- The visible body of a picking tool, hanging from a robot arm and holding the guide of a sprung suction stem.
- Datum: its top face, against the arm; depths measured down.
- Arm: four M4 screws on a 62 mm circle at 45 degrees, put in from below with a straight key.
- Guide bush: its seat, 27.9 mm outside and 20 mm long, is glued in at depths of 155 to 175 mm. Its neck, at most 24 mm across, rises inside to 122 mm down, and a 31 mm collar, 3 mm thick, lies under the tip.
- A sensor carrier on the bush is 34 mm across, from 108 to 124 mm down. A 6 mm hose and a thin lead pass inside.
- Load: 25 N sideways, 275 mm down, as the arm accelerates.
- It must slip into open boxes and look tidy.
- 200 a year.

The tool needs a wide foot for its screws and a slim tip to enter boxes. It tapers from 74 mm at the flange to 45 mm half-way and 33 mm at the tip, with a 2.5 mm wall that still clears the sensor carrier.

That taper also lets it leave a mould, so it is moulded in ABS. The mould parts at the flange's face and needs no slides. For 200 a year its price has to be weighed against printing.

The body would hide the screws, so four drafted flutes run up to the flange and let a key in. There the flange is 24 mm deep, with a boss round each screw.

At the top of the bush's seat, 120 mm above the load, 25 N gives 3 N m. The section there has about 2,000 mm³, so the stress is 1.5 MPa. Stiffness, not strength, sets the wall.

The part in build123d (millimetres):

```python
"""Suction tube."""

import math
from build123d import *

def ring(diameter, count, start=0):
    turns = [math.radians(start + 360 * k / count) for k in range(count)]
    return [(diameter / 2 * math.cos(t), diameter / 2 * math.sin(t)) for t in turns]


CLEAR = {3: 3.4, 4: 4.5, 5: 5.5, 6: 6.6, 8: 9, 12: 13.5}
TUBE_L, TUBE_FLANGE_D, TUBE_FLANGE_H, TUBE_TIP_D, TUBE_SCREWS = 175, 74, 24, 33, ring(62, 4, 45)
TUBE_SKIN, TUBE_SEAT_D, TUBE_SEAT_L, FLUTE_D, FLUTES, DRAFT, PIN_DRAFT = 2.5, 28, 20, 26, ring(72, 4, 45), 1, 0.6
WAYS = {"+x": (1, 0, 0), "-x": (-1, 0, 0), "+y": (0, 1, 0), "-y": (0, -1, 0), "+z": (0, 0, 1), "-z": (0, 0, -1)}
CUT = Mode.SUBTRACT
HANGING = (Align.CENTER, Align.CENTER, Align.MAX)


def frame(origin, z, x=None):
    """A place whose z and x axes point the named ways."""
    return Plane(origin=origin, z_dir=WAYS[z], x_dir=WAYS[x or ("+y" if z[1] == "x" else "+x")]).location


def spots(way, level, points):
    """Places for holes and screws on the face at that level which looks that way; a point gives the other two coordinates."""
    k = "xyz".index(way[1])
    return [frame((*p[:k], level, *p[k:]), way) for p in points]


def tube_form(inset, length):
    """The suction tube's outside, or with an inset its room. Four flutes under the flange let a key reach the screws."""
    top, waist, knee = TUBE_FLANGE_D / 2 - inset, (22.5 - inset, -85), -TUBE_FLANGE_H - 3
    tip = waist[0] - (22.5 - TUBE_TIP_D / 2) * (length + waist[1]) / (TUBE_L + waist[1])
    with BuildPart(mode=Mode.PRIVATE) as form:
        with BuildSketch(Plane.XZ):
            with BuildLine():
                Spline((top - 0.5, knee), (30 - inset, -50), waist, tangents=((-1, -30), (-1, -15)))
                Polyline(waist, (tip, -length), (0, -length), (0, 0), (top, 0), (top - 0.5, knee))
            make_face()
        revolve(axis=Axis.Z)
        with Locations(*spots("+z", inset - TUBE_FLANGE_H, FLUTES)):
            Cone(FLUTE_D / 2 + inset + 100 * math.tan(math.radians(DRAFT)), FLUTE_D / 2 + inset, 100, align=HANGING, mode=CUT)
    return form.part


def tube_body():
    with BuildPart(mode=Mode.PRIVATE) as body:
        add(tube_form(0, TUBE_L))
        for points, top, d, depth in (([(0, 0)], TUBE_SEAT_L - TUBE_L, TUBE_SEAT_D, TUBE_SEAT_L), (TUBE_SCREWS, 0, CLEAR[4], TUBE_FLANGE_H)):
            with Locations(*spots("+z", top, points)):
                Cone(d / 2 + depth * math.tan(math.radians(PIN_DRAFT)), d / 2, depth, align=HANGING, mode=CUT)
    return body.part


def tube_room():
    with BuildPart(mode=Mode.PRIVATE) as room:
        add(tube_form(TUBE_SKIN, TUBE_L - TUBE_SEAT_L))
        with Locations(*TUBE_SCREWS):
            Cone(4 + TUBE_FLANGE_H * math.tan(math.radians(DRAFT)), 4, TUBE_FLANGE_H, align=HANGING, mode=CUT)  # bosses
    return room.part


with BuildPart() as tube:
    add(tube_body())
    add(tube_room(), mode=CUT)

result = tube.part
```
